- Two guide rods for a sliding print head end in this part, which stands out from a steel back plate.
- Datum: the back plate's front face and the lower edge of its 109 mm high top section.
- Rod axes 28 mm forward: a 16 mm rod 88 mm up, a 12 mm rod 15 mm up.
- The opposite support, 270 mm away, has blind bored seats. The rods must therefore go in from this side, and be held against turning and rattling.
- Worst load: 420 N on each rod, one forward and one back.
- Room: 80 mm forward of the back plate.
- Rods must run parallel after the frame is welded.
- 400 a year, indoors.

The two 420 N forces lie in the plane of a plate that stands square to the rods, so a flat cheek is stiff where it matters. It is 8 mm S235, laser cut, 48 mm deep and 109 mm high, welded to the back plate along its full height.

Welding pulls the cheek out of place. The 16 and 12 mm bores are therefore reamed afterwards, from outside, in a jig that sits in the opposite seats. They go right through, so the rods can be pushed in.

An M4 set screw enters from the front edge toward each rod. The front edge is 20 mm ahead of the rod axes, which leaves 12 mm of thread at the larger rod. The 4 mm hole leaves 2 mm of plate on each side. The front corners are rounded to 12 mm.

The model, in CadQuery:

```python
"""Right cheek, lying on its inner face: y points up from the datum edge, and the back plate's front face is at x = 0, with forward toward -x."""

import cadquery as cq

HEAVY = 8
M4 = 4
PED_D = 200
PED_Y = 8
BACK_Y = PED_Y + PED_D
SHOULDER_Z = 320
TOP_Z = 429
CHEEK_D, CHEEK_R = 48, 12
ROD_Y = 180
UPPER_D, UPPER_Z, LOWER_D, LOWER_Z = 16, 408, 12, 335  # stock h6 shafting, 60 HRC and chromed as sold, for KH ball bushings
RODS = ((UPPER_D, UPPER_Z), (LOWER_D, LOWER_Z))
CHEEK_BORES = [(ROD_Y - BACK_Y, z - SHOULDER_Z, d) for d, z in RODS]


cheek = (
    cq.Workplane("XY")
    .box(CHEEK_D, TOP_Z - SHOULDER_Z, HEAVY, centered=False)
    .translate((-CHEEK_D, 0, 0))
    .edges("|Z and <X")
    .fillet(CHEEK_R)
)

for x, y, d in CHEEK_BORES:
    rod_bore = cq.Workplane("XY").center(x, y).circle(d / 2).extrude(HEAVY)
    screw_hole = (
        cq.Workplane("YZ", origin=(-CHEEK_D, 0, 0))
        .center(y, HEAVY / 2)
        .circle(M4 / 2)
        .extrude(CHEEK_D + x)
    )
    cheek = cheek.cut(rod_bore).cut(screw_hole)

result = cheek
```
